- Right wall of a benchtop robot's base; it also carries one column of the bridge. 300 a year.
- Datum: outer face; y from the base's rear, z from the bench.
- Rear panel meets it at y = 8, front console at y = 516. Their lips lie on top at z = 131; underside at z = 15.
- Floor plate: top at z = 23, edge 24.5 inward. M5 screws come up 33 inward at y = 24, 150, 262, 374, 500; M8 feet at y = 55, 470; 4 mm pins at y = 90, 440, standing 6 high.
- Column on the outer face, y = 18 to 112: M6 screws at y = 31, 99 and z = 37, 115; 4 mm pins, 4 long, at (31, 60) and (99, 92); 22 mm cable way at (65, 76).
- Deck sheet, 2 thick, underside z = 127, reaches to 21.5 from the outer face and slides lengthwise.
- End covers: M4 at y = 14 and 510, z = 37 and 100.
- Cover strips, 11 wide, snap into slots with an 8.2 mm mouth: one on top, 12 inward, y = 13 to 507; two on the outer face at z = 37 and 115, y = 112 to 503.
- Column load: 160 N down, 65 N sideways at z = 529.

Nearly everything here runs lengthwise: a ledge for the floor, a groove for the deck, and two rows of screws. That makes it an extrusion in 6063-T6, cut to 508 mm and then drilled and milled.

The sideways load gives 65 x 453 = 29 N m about the middle of the column's foot. Screw rows 78 mm apart turn that into about 380 N a row, or 190 N a screw. T-slots at z = 37 and 115, with an 8.2 mm mouth, take standard nuts for these screws and for the lower cover screws, so none of them needs a thread in the thin wall.

The ledge is 18 x 8 mm, thick enough for M5 and M8 threads. Between the slots the body is hollow, with a 4 mm outer skin and a 3 mm inner wall. The deck's groove is 3 deep and 2.5 high, so the sheet slides.

Of each pair of pins, one gets a round hole and the other a slot that points at it, which takes up error in their spacing.

CAD program (build123d, mm):

```python
"""Right side profile."""

import math
from build123d import *

PX = (1, 0, 0)
PY = (0, 1, 0)
PZ = (0, 0, 1)
CUT = Mode.SUBTRACT
LOW = (Align.CENTER, Align.CENTER, Align.MIN)
DRILL_POINT = 140  # degrees
DOWEL_D = 4
DOWEL_SLOT, DOWEL_SLOT_PLAY = 1, 0.02  # a second dowel's room in its slot: along, and across (4 F8)
BASE_HALF = 225
BASE_LOW, BASE_TOP = 15, 131
BASE_REAR, BASE_FRONT = 8, 516  # ends of the side profiles
SIDE_W, SIDE_WALL, SIDE_SKIN = 24, 3, 4
SLOT_MOUTH, SLOT_LIP, SLOT_W, SLOT_DEEP, SLOT_FLANK, SLOT_WALL = 8.2, 2.2, 16.5, 9, 3.5, 2.5  # T-slot 8 of the 30 series
TOP_SLOT = (11, 5)  # wide, deep: the upper one takes only its cover strip
SLOT_Z = (37, 115)
FLOOR_T = 8
FLOOR_TOP = BASE_LOW + FLOOR_T
FLOOR_HALF = BASE_HALF - SIDE_W
LEDGE_W, LEDGE_T = 18, 8
LEDGE_X = FLOOR_HALF - LEDGE_W / 2
LEDGE_SCREW_Y = (24, 150, 262, 374, 500)
FOOT_Y, LEDGE_DOWEL_Y = (55, 470), (90, 440)
DECK_T, DECK_Z = 2, 127
DECK_GROOVE = 3
DECK_PLAY = 0.5
CAP_SCREW_Y = (14, 510)
CAP_SCREW_Z = 100
WAY_Z, WAY_D = 76, 22  # cable way from the base into each column
COLUMN_REAR = 18
COLUMN_FRONT = 112
COLUMN_Y = (COLUMN_REAR + COLUMN_FRONT) / 2
COLUMN_BOLT_Y = (COLUMN_Y - 34, COLUMN_Y + 34)
COLUMN_DOWEL_Z = (60, 92)


def facing(point, way):
    """A place at point whose z points along way, and whose y points up where it can."""
    across = Vector(PZ).cross(Vector(way))
    return Plane(tuple(point), x_dir=across if across.length > 0.1 else PX, z_dir=tuple(way)).location


def rect(x, y, radius=0, mode=Mode.ADD):
    """A rectangle between two values on each axis of the sketch."""
    with Locations((sum(x) / 2, sum(y) / 2)):
        if radius:
            RectangleRounded(abs(x[1] - x[0]), abs(y[1] - y[0]), radius, mode=mode)
        else:
            Rectangle(abs(x[1] - x[0]), abs(y[1] - y[0]), mode=mode)


def boss(points, way, d, length, mode=Mode.ADD):
    with Locations(*[facing(p, way) for p in points]):
        Cylinder(d / 2, length, align=LOW, mode=mode)


def drill(points, way, d, depth):
    boss(points, way, d, depth, CUT)


def drill_point(points, way, d):
    with Locations(*[facing(p, way) for p in points]):
        Cone(d / 2, 0, d / 2 / math.tan(math.radians(DRILL_POINT / 2)), align=LOW, mode=CUT)


def ream(points, way, d, depth):
    """A blind seat for a dowel, with the drill's run-out and point behind it."""
    drill(points, way, d, depth)
    drill(points, way, d - 0.2, depth + 0.6)
    drill_point([Vector(p) + Vector(way) * (depth + 0.6) for p in points], way, d - 0.2)


def hole_and_slot(points, way, depth, through=False):
    """The seats of two dowels: the first is reamed and locates; the second is a slot that points at it, and only clocks."""
    first, second = (Vector(p) for p in points)
    (drill if through else ream)([first], way, DOWEL_D, depth)
    with BuildSketch(Plane(second, x_dir=first - second, z_dir=way)) as slot:
        SlotCenterToCenter(DOWEL_SLOT, DOWEL_D + DOWEL_SLOT_PLAY)
    extrude(slot.sketch, amount=depth, dir=way, mode=CUT)


def corners(sketch, *points):
    return [v for v in sketch.vertices() if any(math.hypot(v.X - x, v.Y - y) < 0.01 for x, y in points)]


def side_section(side):
    """x = 0 is the outer face."""
    half, inner = SLOT_W / 2, SIDE_WALL - SIDE_W
    low, high = SLOT_Z[0] + half + SLOT_WALL, SLOT_Z[1] - half - SLOT_WALL
    chamber = ((half, -SLOT_LIP), (half, SLOT_FLANK - SLOT_DEEP), (half - SLOT_FLANK, -SLOT_DEEP))
    sides, top = [Location((0, z), -90) for z in SLOT_Z], Location((-SIDE_W / 2, BASE_TOP))
    with BuildSketch() as section:
        rect((-SIDE_W, 0), (BASE_LOW, BASE_TOP))
        fillet(corners(section, (0, BASE_LOW), (0, BASE_TOP)), 2)
        rect((-SIDE_W - LEDGE_W, -SIDE_W), (FLOOR_TOP, FLOOR_TOP + LEDGE_T))
        rect((inner, -SIDE_SKIN), (low, high), 2, CUT)
        for span in ((BASE_LOW + SIDE_SKIN, low - SIDE_WALL), (high + SIDE_WALL, BASE_TOP - TOP_SLOT[1] - SIDE_WALL)):
            rect((inner, -SLOT_DEEP - SIDE_WALL), span, 2, CUT)
        with Locations(*sides, top):
            rect((-SLOT_MOUTH / 2, SLOT_MOUTH / 2), (-SLOT_LIP, 0), mode=CUT)
        with Locations(*sides):
            Polygon(*[(-u, v) for u, v in chamber], *chamber[::-1], align=None, mode=CUT)
        with Locations(top):
            rect((-TOP_SLOT[0] / 2, TOP_SLOT[0] / 2), (-TOP_SLOT[1], -SLOT_LIP), mode=CUT)
        rect((-SIDE_W, DECK_GROOVE - SIDE_W), (DECK_Z, DECK_Z + DECK_T + DECK_PLAY), mode=CUT)
        if side < 0:
            mirror(about=Plane.YZ, mode=Mode.REPLACE)
    return section.sketch


COLUMN_DOWELS = [(0, y, z) for y, z in zip(COLUMN_BOLT_Y, COLUMN_DOWEL_Z)]


def ledge_dowels(side):
    return [(side * (LEDGE_X - BASE_HALF), y, FLOOR_TOP) for y in LEDGE_DOWEL_Y]


side = 1

ledge = side * (LEDGE_X - BASE_HALF)
with BuildPart() as profile:
    extrude(Plane.XZ.offset(-BASE_REAR) * side_section(side), amount=BASE_FRONT - BASE_REAR, dir=PY)
    drill([(ledge, y, FLOOR_TOP) for y in LEDGE_SCREW_Y], PZ, 5, LEDGE_T)
    drill([(ledge, y, FLOOR_TOP) for y in FOOT_Y], PZ, 8, LEDGE_T)
    drill([(0, COLUMN_Y, WAY_Z)], (-side, 0, 0), WAY_D, SIDE_W)
    drill([(0, y, CAP_SCREW_Z) for y in CAP_SCREW_Y], (-side, 0, 0), 4, SIDE_SKIN)
    hole_and_slot(ledge_dowels(side), PZ, LEDGE_T, through=True)
    hole_and_slot(COLUMN_DOWELS, (-side, 0, 0), SIDE_SKIN, through=True)

result = profile.part
```
